- The front return wheel of a rubber-tracked wheelchair platform turns freely on a fixed axle. This is its core.
- Length between the neighbouring sleeves: 160 mm. Datum is the inner end, z = 0.
- Bearings: one 6004 (20 × 42 × 12) flush with each end. A 26 mm collar on the axle fills the 136 mm between their inner rings.
- Toothed nylon wheel: 20 thick, bore 56, inner face at z = 92, four 9 mm holes on a 76 mm circle, with a 6 mm clamp ring outside.
- Two nylon discs, bore 50, 14 thick, from z = 6 to 20 and from z = 140 to 154. They swell in the wet and must stay put.
- Belt pull: about 3 kN in hard reverse, at up to 133 rpm.
- Exposed to mud, sand and snow.
- 80 a year.

One piece holds both bearings and all three wheels, so the teeth and discs run true to the same axis. It is turned and bored from each end in 6061-T6.

The bearing seats are 41.98 mm, a light press for the outer rings, which turn with the drum. Each bearing carries about 1.5 kN. Between the seats the bore is 36 mm. That leaves a 3 mm shoulder for each ring and clears the axle's collar by 5 mm all round.

The toothed wheel bolts against a flange of 95 mm, 10 mm thick, tapped M8 in four places. It slides over a body of 55.9 mm.

Each disc is pressed on a 50.1 mm land and kept by a circlip in a 47 mm groove. The groove lies over the bearing seat and leaves a wall of 2.5 mm. This is the thinnest place, and the bearing's outer ring backs it.

The part in CadQuery (millimetres):

```python
"""Idler drum."""

import cadquery as cq

LEAD = 0.5  # lead-in chamfer
HULL_Y = 400
WELL_Y = 152
PLATE_T = 8
BAY_IN, BAY_OUT = WELL_Y + PLATE_T, HULL_Y - PLATE_T  # a track runs between these faces
TRACK_Y, ROW_Y = (BAY_IN + BAY_OUT) / 2, 298  # its middle, and its row of windows
TOOTH_T = 20
BEARING_OD = 42
BEARING_W = 12
HUB_BORE = 36
DRUM_L, DRUM_D, DISC_SEAT, DISC_SEAT_L, DISC_T, DRUM_FLANGE_D, DRUM_FLANGE_T = 160, 56, 50, 20, 14, 95, 10
GROOVE_D = 47
GROOVE_W = 2.15
DISC_IN = DISC_SEAT_L - DISC_T  # from a drum's end
DRUM_IN = TRACK_Y - DRUM_L / 2
SPROCKET_SEAT = ROW_Y - TOOTH_T / 2 - DRUM_IN  # along the drum, from its inner end
SPROCKET_PCD = 76
GRIP = 0.1
SEAT_GRIP = 0.02


def profile(*corners):
    """Half the section of a turned piece through (diameter, z), or (diameter, z, chamfer)."""
    spots = [cq.Vector(c[0] / 2, c[1]) for c in corners]
    points = []
    for k, corner in enumerate(corners):
        here = spots[k]
        if len(corner) > 2:
            for neighbour in (spots[k - 1], spots[(k + 1) % len(spots)]):
                points.append(here + (neighbour - here).normalized() * corner[2])
        else:
            points.append(here)
    return cq.Workplane("XZ").polyline([(p.x, p.y) for p in points]).close()


def bearing_seats(length, grip=SEAT_GRIP):
    """Corners of a bore with a 6004 seat at each end, from +z to z = 0."""
    seat = BEARING_OD - grip
    return [
        (seat, length, LEAD),
        (seat, length - BEARING_W),
        (HUB_BORE, length - BEARING_W),
        (HUB_BORE, BEARING_W),
        (seat, BEARING_W),
        (seat, 0, LEAD),
    ]


LAND_D = DISC_SEAT + GRIP
DISC_LAND = [
    (LAND_D, 0, 1),
    (LAND_D, DISC_IN - GROOVE_W),
    (GROOVE_D, DISC_IN - GROOVE_W),
    (GROOVE_D, DISC_IN),
    (LAND_D, DISC_IN),
    (LAND_D, DISC_SEAT_L),
]
INNER_DISC_SEAT = [*DISC_LAND, (DRUM_D, DISC_SEAT_L, LEAD)]


def drum_outside():
    """Corners of a drum from its flange to its outer end; z runs from the inner end."""
    back = SPROCKET_SEAT - DRUM_FLANGE_T
    return [
        (DRUM_D, back),
        (DRUM_FLANGE_D, back, LEAD),
        (DRUM_FLANGE_D, SPROCKET_SEAT, LEAD),
        (DRUM_D - 0.1, SPROCKET_SEAT),
        (DRUM_D - 0.1, DRUM_L - DISC_SEAT_L, LEAD),
        *[(d, DRUM_L - z, *c) for d, z, *c in DISC_LAND[::-1]],
    ]


drum = profile(*INNER_DISC_SEAT, *drum_outside(), *bearing_seats(DRUM_L)).revolve(360, (0, 0, 0), (0, 1, 0))
drum = (
    drum.copyWorkplane(cq.Workplane("XY", origin=(0, 0, SPROCKET_SEAT)))
    .polarArray(SPROCKET_PCD / 2, 45, 360, 4)
    .hole(8, DRUM_FLANGE_T)  # tapped M8
)

result = drum
```
